Design the lower half of a drone's flight controller case. The circuit board is 38 x 54 x 1.6 mm, with corners of 2.5 mm radius and four 2.4 mm holes at 31 x 47 mm about its centre. The upper half stands on the board's top face, and its rim lies in that same plane. Four 2.2 mm tapping screws come down through the upper half and the board, and reach 4.9 mm below the board.

Underneath is a flat plate, to which the case is stuck with soft tape. The next unit on that plate begins 37 mm to the side of the board's centre. The board carries motion sensors, so it mustn't rattle or rock. We need 3,000 a year for outdoor use in dry weather.

The board has to be clamped at its four screws and touched nowhere else. An ABS moulding does that with a drafted tray, 42 x 58 mm at the rim and 1.5 mm thick, which leaves about 0.5 mm round the board.

Four posts, 4.8 mm across at the top, hold the board 6.5 mm above the underside. That height comes from the screws: they reach 4.9 mm down, the pilot holes are 5.5 mm deep, and 1 mm of floor stays closed beneath them. The pilots are 1.7 to 1.84 mm wide, so that 2.2 mm screws cut their own thread and no inserts are needed.

The rim ends at 7.9 mm, 0.2 mm below the board's top face. The two halves therefore never meet before the posts grip the board. The underside is flat for the tape, and the mould parts at the rim.

The part in CadQuery (millimetres):

```python
"""Controller base."""

import cadquery as cq

DRAFT = 1
RIM_GAP = 0.2  # under a cover's rim, so that its bosses clamp the board
TAPPING_PILOT = 1.7
CASE = (42, 58)
CASE_WALL = 1.5
CASE_CORNER = 4
CASE_POST_H = 6.5
BOSS_D = 4.8
FC_BOARD, FC_SCREWS = (38, 54, 1.6), (31, 47)
SIDES = (1, -1)


def grid(size):
    return [(sx * size[0] / 2, sy * size[1] / 2) for sx in SIDES for sy in SIDES]


def drafted_block(length, width, height, corner, edge):
    """A drafted block on z = 0, its upright corners and top edge rounded."""
    outline = cq.Sketch().rect(length, width).vertices().fillet(corner)
    return (
        cq.Workplane("XY")
        .placeSketch(outline)
        .extrude(height, taper=DRAFT)
        .faces(">Z")
        .edges()
        .fillet(edge)
    )


def open_box(size, wall, corner):
    """A drafted tray, rim on z = 0 and floor at z = size[2]."""
    outside = drafted_block(size[0], size[1], size[2], corner, wall * 0.8)
    cavity = drafted_block(
        size[0] - 2 * wall, size[1] - 2 * wall, size[2] - wall, corner - wall, wall / 3
    )
    return outside.cut(cavity)


CASE_H = CASE_POST_H + FC_BOARD[2] - RIM_GAP

boss = cq.Solid.makeCone(BOSS_D / 2 + 0.1, BOSS_D / 2, CASE_POST_H - 1)
pilot = cq.Solid.makeCone(TAPPING_PILOT / 2, TAPPING_PILOT / 2 + 0.07, CASE_POST_H - 1)
screws = cq.Workplane("XY", origin=(0, 0, 1)).pushPoints(grid(FC_SCREWS))

base = (
    open_box((*CASE, CASE_H), CASE_WALL, CASE_CORNER)
    .rotate((0, 0, 0), (1, 0, 0), 180)
    .translate((0, 0, CASE_H))
    .union(screws.eachpoint(lambda loc: boss.moved(loc)))
    .cut(screws.eachpoint(lambda loc: pilot.moved(loc)))
)

result = base
```
